Two screw heads in 4.9 mm holes spoil the outside of a toy robot's thigh, and this coloured cover hides them. It lies in a shallow recess, about 0.5 mm deep, whose floor leans 8.6° inward toward the top, with room for about 33 by 46 mm; from the hip axis, the holes are 12 mm forward and 32 mm down, and 6 mm forward and 14 mm down. One pilot hole for a 2.3 mm tapping screw waits 2 mm behind the hip axis and 0.5 mm below it, square to the leg's mid-plane and not to the leaning floor. The cover must come off with a screwdriver but not with fingernails, and 200,000 a year are needed.

A flat plate would do the hiding, but its edge could be picked at. I make a shallow ABS dish instead, 4.2 mm high, with sides that slope in and a rim that sits down in the recess. A rim that filled the whole recess would fail in this along the front edge: from about 10 to 30 mm below the hip axis the thigh curves away under it, and it would hang up to 0.5 mm clear, enough for a fingernail. So I set that stretch of the edge back by about 1.2 mm, where the rim sits about 0.3 mm deep. The recess must follow, since it has no wall along that stretch: I ask the thigh's designer to move the two corners of its outline that lie 8 and 25 mm below the hip axis back by 1.2 and 1.5 mm, as I do on the cover.

The hollow behind it leaves a rim of 2.6 to 3 mm and a 2.2 mm roof, thinned to 1.8 mm by a sunk field on the front. Three slanted grooves and two edge notches are decoration.

One screw near the top holds it, and the recess keeps it from turning. The screw stands square to the leg while the seat leans, so the cover has a 7.4 mm post with its own bearing face, 1.6 mm thick, that is square to the screw. Without it the head would bear on one edge. The mould's parting follows the leaning seat, and the gate is at the top edge, where the recess hides its mark.

The part in CadQuery (millimetres):

```python
"""Left thigh cover, drawn in its place on the leg: X runs backward from the hip axis, Y up from the ground (the hip axis is at Y = 140), Z outward from the leg's mid-plane."""

import math
import cadquery as cq

CORE_DRAFT = 0.7
REACH = 60  # well beyond the cover's outer face
CLEAR_D = 2.5
TOWER_D = 7.4
WELL_D = 4.9
SEAT_T = 1.6
# The front edge stays where the thigh still rises above the seat; the thigh's recess takes the same outline
COVER = [(-17.5, 102, 9.5), (2, 101, 10), (8.5, 120, 40), (14, 140, 6), (7, 147.5, 8), (-5, 147, 5), (-12.3, 132, 40), (-18, 115, 20)]
COVER_LEAN, COVER_BASE, COVER_RISE = 8.6, (120, 9.5), 4.2  # its seat: degrees, a height and the depth there
COVER_SCREW = (2, 139.5)
COVER_SLASHES = [((-11.5, 110.8), (-3, 113.5)), ((-10.5, 116), (-2, 118.7)), ((-8, 121.5), (-1, 123.8))]
COVER_NOTCHES = [((-15.6, 123.5), (-12.7, 132)), ((7.3, 116.5), (10, 126))]


def slope(degrees):
    return math.tan(math.radians(degrees))


def stroke(a, b, width):
    """The outline of a round-ended bar from a to b."""
    a, b = cq.Vector(a), cq.Vector(b)
    way = (b - a).normalized() * (width / 2)
    side = cq.Vector(-way.y, way.x)
    ends = (a - way - side, b + way - side, b + way + side, a - way + side)
    return [(p.x, p.y, 0.42 * width) for p in ends]


def contour(outline, z=0, inset=0):
    """The convex, counterclockwise outline as a wire at height z, each side moved in by inset."""
    points = [cq.Vector(x, y, z) for x, y, _ in outline]
    ways = [(b - a).normalized() for a, b in zip(points, points[1:] + points[:1])]
    turns = [ways[k - 1].getAngle(way) for k, way in enumerate(ways)]
    points = [p + (cq.Vector(-way.y, way.x) + way * math.tan(turn / 2)) * inset for p, way, turn in zip(points, ways, turns)]
    sides = [(b - a).Length for a, b in zip(points, points[1:] + points[:1])]
    wants = [max(r - inset, 0.25) * math.tan(turn / 2) for (_, _, r), turn in zip(outline, turns)]
    shares = [min(1, 0.94 * side / (want + after + 1e-9)) for side, want, after in zip(sides, wants, wants[1:] + wants[:1])]
    backs = [want * min(shares[k - 1], shares[k]) for k, want in enumerate(wants)]
    edges = []
    for k, (p, way, back) in enumerate(zip(points, ways, backs)):
        after = (k + 1) % len(points)
        edges.append(cq.Edge.makeTangentArc(p - ways[k - 1] * back, ways[k - 1], p + way * back))
        edges.append(cq.Edge.makeLine(p + way * back, points[after] - way * backs[after]))
    return cq.Wire.assembleEdges(edges)


def pad(outline, *levels):
    """A solid that rises through the levels (height, inset) of one outline."""
    return cq.Solid.makeLoft([contour(outline, z, inset) for z, inset in levels], True)


def prism(outline, z0, z1, draft):
    """The outline from z0 to z1, narrowing upward by the draft (widening, if that is negative)."""
    return pad(outline, (z0, 0), (z1, (z1 - z0) * slope(draft)))


def turned(profile, at):
    """A solid of revolution through the profile (radius, height), closed along its axis."""
    corners = [(0, profile[0][1]), *profile, (0, profile[-1][1])]
    return (
        cq.Workplane("XZ")
        .polyline(corners)
        .close()
        .revolve(360, (0, 0, 0), (0, 1, 0))
        .rotate((0, 0, 0), (0, 0, 1), 37)
        .translate((*at, 0))
    )


def peg(at, d, z0, z1, draft=CORE_DRAFT):
    """A round of diameter d at z0 that narrows upward by the draft."""
    return turned([(d / 2, z0), (d / 2 - (z1 - z0) * slope(draft), z1)], at)


def well(at, z):
    """The counterbore and clearance hole down a post whose foot is at height z; sunk from the outside."""
    seat = z + SEAT_T
    return turned([(CLEAR_D / 2, z - 0.1), (CLEAR_D / 2, seat), (WELL_D / 2, seat), (WELL_D / 2 + (REACH - seat) * slope(0.55), REACH)], at)


def cover_seat():
    height, depth = COVER_BASE
    return cq.Location((0, height, depth), (1, 0, 0), -COVER_LEAN) * cq.Location((0, -height, 0))


def cover_screw_seat():
    """The height at which the cover's screw bears."""
    return COVER_BASE[1] - (COVER_SCREW[1] - COVER_BASE[0]) * slope(COVER_LEAN) + SEAT_T


seat, bearing = cover_seat(), cover_screw_seat()

outside = cq.Workplane(
    obj=pad(COVER, (-0.5, -0.1), (COVER_RISE - 2, 0.6), (COVER_RISE - 0.4, 2.2), (COVER_RISE, 3.2)).moved(seat)
)
outside = outside.cut(pad(COVER, (COVER_RISE - 0.4, 4.3), (COVER_RISE + 0.5, 3.6)).moved(seat))
for a, b in COVER_SLASHES:
    outside = outside.cut(prism(stroke(a, b, 1.3), COVER_RISE - 1, COVER_RISE + 1, -12).moved(seat))
for a, b in COVER_NOTCHES:
    outside = outside.cut(prism(stroke(a, b, 2), 1.4, COVER_RISE + 1, -10).moved(seat))
outside = outside.cut(
    well(COVER_SCREW, bearing - SEAT_T).union(peg(COVER_SCREW, CLEAR_D, bearing - 3, bearing - 1, 0))
)

under_parting = cq.Solid.makeBox(600, 700, 80, cq.Vector(-300, -300, -80))
inside = (
    cq.Workplane(obj=pad(COVER, (-1, 2.1), (COVER_RISE - 2.2, 3.6)).moved(seat))
    .cut(peg(COVER_SCREW, TOWER_D, 0, REACH, -CORE_DRAFT))
    .union(under_parting.moved(seat))
)

result = outside.cut(inside)
```
